- Carries a holding brake's torque, up to 67 N m both ways, from the friction disc to the motor shaft.
- Shaft: 35.98 mm seat, with a shoulder at one end and a circlip 22.15 mm from it. Key 10 mm wide and 20 mm long with round ends, standing 3 mm above the seat.
- Disc: steel, 2.8 mm thick, with a square hole of 46.25 mm across flats and 11 mm corner radii. It slides up to 0.2 mm along the hub each time the brake works.
- The disc is lowered over the hub blind at assembly.
- The hub also turns inside a fixed 58 mm bore.
- Dry, warm, inside a sealed housing.
- Quantity: 12,000 a year.

A square outside with a keyed bore is one straight profile, which a powder press makes in a stroke. At 12,000 a year that beats milling four flats and broaching a keyway, so the hub is sintered steel with only its bore ground and its end edges bevelled.

It is 46 mm across flats, 0.25 mm under the disc's hole, so the disc slides freely. Over the corners it measures 56 mm and clears the 58 mm bore by 1 mm a side. The length is 22 mm, with 0.15 mm of float to the circlip.

The keyway points at a corner, where 6.7 mm of wall remains behind its middle and 4.4 mm between its corners and the flats; under a flat there would be 5 mm at most before the keyway is cut. Key pressure is about 67 / 0.0195 / (3 × 10) ≈ 115 MPa.

Each end has a 1 mm lead-in at 45° to guide the disc. The hub is pressed with plain ends, and the lead-ins are cut after sintering, right up to the full square. A pressed lead-in of 0.8 mm would need a 0.2 mm land beside it to spare the punches a knife edge, and the disc could catch on that step: the lead-in would leave the disc up to (46.25 - 45.6) / 2 = 0.325 mm off centre, and its hole passes the full square only within 0.125 mm.

CAD program (CadQuery, mm):

```python
"""Brake hub."""

import cadquery as cq

KEY_W = 10
HUB_SEAT_D = 36
HUB_L = 22
HUB_AF = 46
HUB_CORNER_R = 11
HUB_KEYWAY = 3.3
HUB_LEAD_IN = 1


def hub_hole(d):
    keyway = cq.Workplane("XY").box(
        HUB_SEAT_D / 2 + HUB_KEYWAY, KEY_W + 0.04, HUB_L, centered=(False, True, False)
    )
    return cq.Workplane("XY").circle(d / 2).extrude(HUB_L).union(keyway)


def hub_blank():
    """The square that drives the disc; the lead-in at each end is cut after sintering, so that no land is left to catch the disc."""
    return (
        cq.Workplane("XY")
        .rect(HUB_AF, HUB_AF)
        .extrude(HUB_L)
        .edges("|Z")
        .fillet(HUB_CORNER_R)
        .faces("<Z or >Z")
        .edges()
        .chamfer(HUB_LEAD_IN)
        .rotate((0, 0, 0), (0, 0, 1), 45)
    )


hub = hub_blank().cut(hub_hole(HUB_SEAT_D))

result = hub
```
